A technician draws a lamp cartridge straight forward out of its housing by this handle, which sits on the cartridge's upright front plate, warm from a 150 W lamp. Two M3 screws come through the plate from behind, one 70 mm above the other, and stand 4 mm proud of its front; the shut door lies 24.5 mm ahead of the plate. The cartridge weighs under 0.5 kg and slides easily, but a hard tug of 50 N must do no harm, and we need 600 handles a year.

Two screws 70 mm apart and a pull straight forward suit a plain bow, bent from 5 mm rod. A 50 N tug at mid-span gives at most 50 x 70 / 4 = 875 N mm, or 71 MPa in the rod, well within stainless steel. Stainless also carries about a tenth of the heat that aluminium would, so the grip stays cooler than the plate.

The bow reaches 17 mm from the plate and clears the shut door by 7.5. That leaves 12 mm behind the bar, enough for fingertips but not for a whole hand.

The bends have a centreline radius of 7.5 mm. This keeps 7 mm of each leg straight, and the drill for the M3 thread goes 6.5 deep. A radius of 10 would run the thread into the bend. The rod is polished after tapping.

CAD program (build123d, mm):

```python
"""Handle."""

from build123d import *

UP = (0, 0, 1)
BACK = (0, 1, 0)
CUT = Mode.SUBTRACT
PITCH = {2: 0.4, 2.5: 0.45, 3: 0.5, 4: 0.7, 4.83: 0.794, 5: 0.8, 7: 0.75}
HANDLE_Z, HANDLE_OUT, HANDLE_D, HANDLE_R, HANDLE_TAP = (-25, 45), 14.5, 5, 7.5, 5


def at(x, y, z, way=UP, along=None):
    """A place whose own z points along way, and its x along along."""
    return Plane((x, y, z), x_dir=along, z_dir=way).location


def bore(d, depth, *places):
    with Locations(*places):
        Cylinder(d / 2, depth, align=(Align.CENTER, Align.CENTER, Align.MAX), mode=CUT)


def tapped(d, depth, *places):
    """A blind thread, with the tap drill three pitches deeper."""
    bore(d, depth, *places)
    bore(d - PITCH[d], depth + 3 * PITCH[d], *places)


def bent_rod(path, d, inside=0):
    corners, radii = zip(*path)
    with BuildLine() as middle:
        FilletPolyline(*corners, radius=radii[1:-1])
    with BuildSketch(Plane(corners[0], z_dir=Vector(corners[1]) - Vector(corners[0]))) as section:
        Circle(d / 2)
        if inside:
            Circle(inside / 2, mode=CUT)
    sweep(section.sketch, middle.wire())


HANDLE_PATH = [((0, 0, HANDLE_Z[0]), 0), ((0, -HANDLE_OUT, HANDLE_Z[0]), HANDLE_R), ((0, -HANDLE_OUT, HANDLE_Z[1]), HANDLE_R), ((0, 0, HANDLE_Z[1]), 0)]

with BuildPart() as handle:
    bent_rod(HANDLE_PATH, HANDLE_D)
    tapped(3, HANDLE_TAP, *[at(0, 0, z, BACK) for z in HANDLE_Z])

result = handle.part
```
